- Needed: 4,000 a year, two on each drone frame, one for each arm that doesn't fold.
- Grips a 16 mm carbon tube (±0.05) so that it can't move or rattle. The tube's axis is the datum, midway between two 2 mm plates 21 mm apart.
- On one side, both plates have 2.7 mm holes at 9 and 17 mm from the datum. The lower plate has a 5.2 x 2.3 mm slot at 13 mm, its length along the tube.
- On the other side, the lower plate has a 3.2 mm hole at 12.4 mm, for a hex key after assembly.
- It is slid along the tube before the plates go on.
- Full thrust lifts the tube here with 112 N.

Sliding on easily and gripping hard afterwards calls for a slit eye with a screw. The bore is 16.1 mm with a 0.4 mm lead-in at both ends. A 1.6 mm slit lets an M2.5 screw close it once the plates are on. The screw sits 12.4 mm from the axis with its head down, over the key hole. Its nut lies in a six-sided pocket above, where no spanner could reach.

Glass-filled nylon takes the 112 N with ease, and moulding forms eye, ears and bracket in one piece, 8 mm wide. The eye is 21 mm outside, so it touches both plates and has 2.45 mm of wall round the tube, though only 1.17 mm where the inner insert holes come nearest the bore.

The tail takes two inserts in each face, in holes 4.8 mm deep, with an open notch between them so the section isn't a solid block. A peg 5 x 2.1 mm and 1.5 mm high enters the slot and places the holder on the lower plate. The eye itself squares it to the arm.

The model, in CadQuery:

```python
"""Holder. A tail, screwed between the plates, on a slit eye, which its screw draws tight round an arm that doesn't fold"""

import math

import cadquery as cq

SCREW_PITCH = 0.45
SCREW_HOLE = 2.7
NUT_H = 3.5
PAST_SEAT = NUT_H + 2 * SCREW_PITCH  # a screw stands two pitches out of its nut
NUT_POCKET = 5.1
CUP_H = 2
PINCH_AT, PINCH_SCREW_L = 12.4, 14  # the screw across a slit clamp's ears
PINCH_T = PINCH_SCREW_L - PAST_SEAT
INSERT_D = 3.5
SLIT = 1.6
DRAFT = 1
GAP = 21
CLIP_T = 8
CLIP_TAIL = 21
CLIP_SCREWS = (9, 17)
CLIP_NOTCH_W, CLIP_NOTCH_AT = 8.4, 15.7
CLIP_INSERT_DEPTH = 4.8
PEG_AT = sum(CLIP_SCREWS) / 2
PEG_L = 5
PEG_W = 2.1
PEG_H = 1.5
HOLDER_BORE, HOLDER_EAR = 16.1, 4.2  # before its screw is tightened
LEAD_IN = 0.4


def tail_insert_holes():
    """Two holes for inserts in each face of the holder that meets a plate."""
    return (
        cq.Workplane("XY", origin=(0, 0, GAP / 2))
        .pushPoints([(x, 0) for x in CLIP_SCREWS])
        .circle(INSERT_D / 2)
        .extrude(-CLIP_INSERT_DEPTH)
        .mirror("XY", union=True)
    )


def tail_peg():
    """The peg under the holder, with a lead-in."""
    return (
        cq.Workplane("XY", origin=(PEG_AT, 0, -GAP / 2))
        .slot2D(PEG_L, PEG_W, 90)
        .extrude(PEG_H, both=True)
        .faces("<Z")
        .chamfer(LEAD_IN)
    )


def holder_core():
    """Screw hole and nut pocket of the holder's ears."""
    screw_hole = cq.Workplane("XY", origin=(-PINCH_AT, 0, 0)).circle(SCREW_HOLE / 2).extrude(GAP / 2, both=True)
    nut_pocket = (
        cq.Workplane(cq.Plane(origin=(-PINCH_AT, 0, PINCH_T / 2), xDir=(0, 1, 0), normal=(0, 0, 1)))
        .polygon(6, NUT_POCKET / math.cos(math.pi / 6))
        .extrude(GAP / 2, taper=-DRAFT)
    )
    return screw_hole.union(nut_pocket)


ear_end = -PINCH_AT - HOLDER_EAR
profile = (
    cq.Sketch()
    # ears
    .push([(ear_end / 2, CUP_H / 2)])
    .rect(-ear_end, PINCH_T + CUP_H)
    .reset()
    .vertices()
    .fillet(1)
    .reset()
    # eye and tail
    .circle(GAP / 2)
    .push([(CLIP_TAIL / 2, 0)])
    .rect(CLIP_TAIL, GAP)
    .reset()
    # bore, slit and notch
    .circle(HOLDER_BORE / 2, mode="s")
    .push([(-GAP / 2, 0)])
    .rect(GAP, SLIT, mode="s")
    .reset()
    .push([(CLIP_NOTCH_AT + CLIP_TAIL / 2, 0)])
    .slot(CLIP_TAIL, CLIP_NOTCH_W, mode="s")
    .reset()
    .clean()
    .vertices(">X")
    .fillet(1)
    .reset()
)

# drafted from the middle out to both sides
middle = profile.faces().val().outerWire()
side_face = middle.offset2D(-CLIP_T / 2 * math.tan(math.radians(DRAFT / 2)), "intersection")[0]
side_face = side_face.translate(cq.Vector(0, 0, CLIP_T / 2))
holder = (
    cq.Workplane(obj=cq.Solid.makeLoft([middle, side_face], True))
    .rotate((0, 0, 0), (1, 0, 0), 90)
    .mirror("XZ", union=True)
)

lead_in = cq.Workplane(
    obj=cq.Solid.makeCone(
        HOLDER_BORE / 2, HOLDER_BORE / 2 + LEAD_IN, LEAD_IN, cq.Vector(0, 0, CLIP_T / 2 - LEAD_IN)
    )
)
for side in (1, -1):
    holder = holder.cut(lead_in.rotate((0, 0, 0), (1, 0, 0), -90 * side))

result = holder.union(tail_peg()).cut(tail_insert_holes()).cut(holder_core())
```
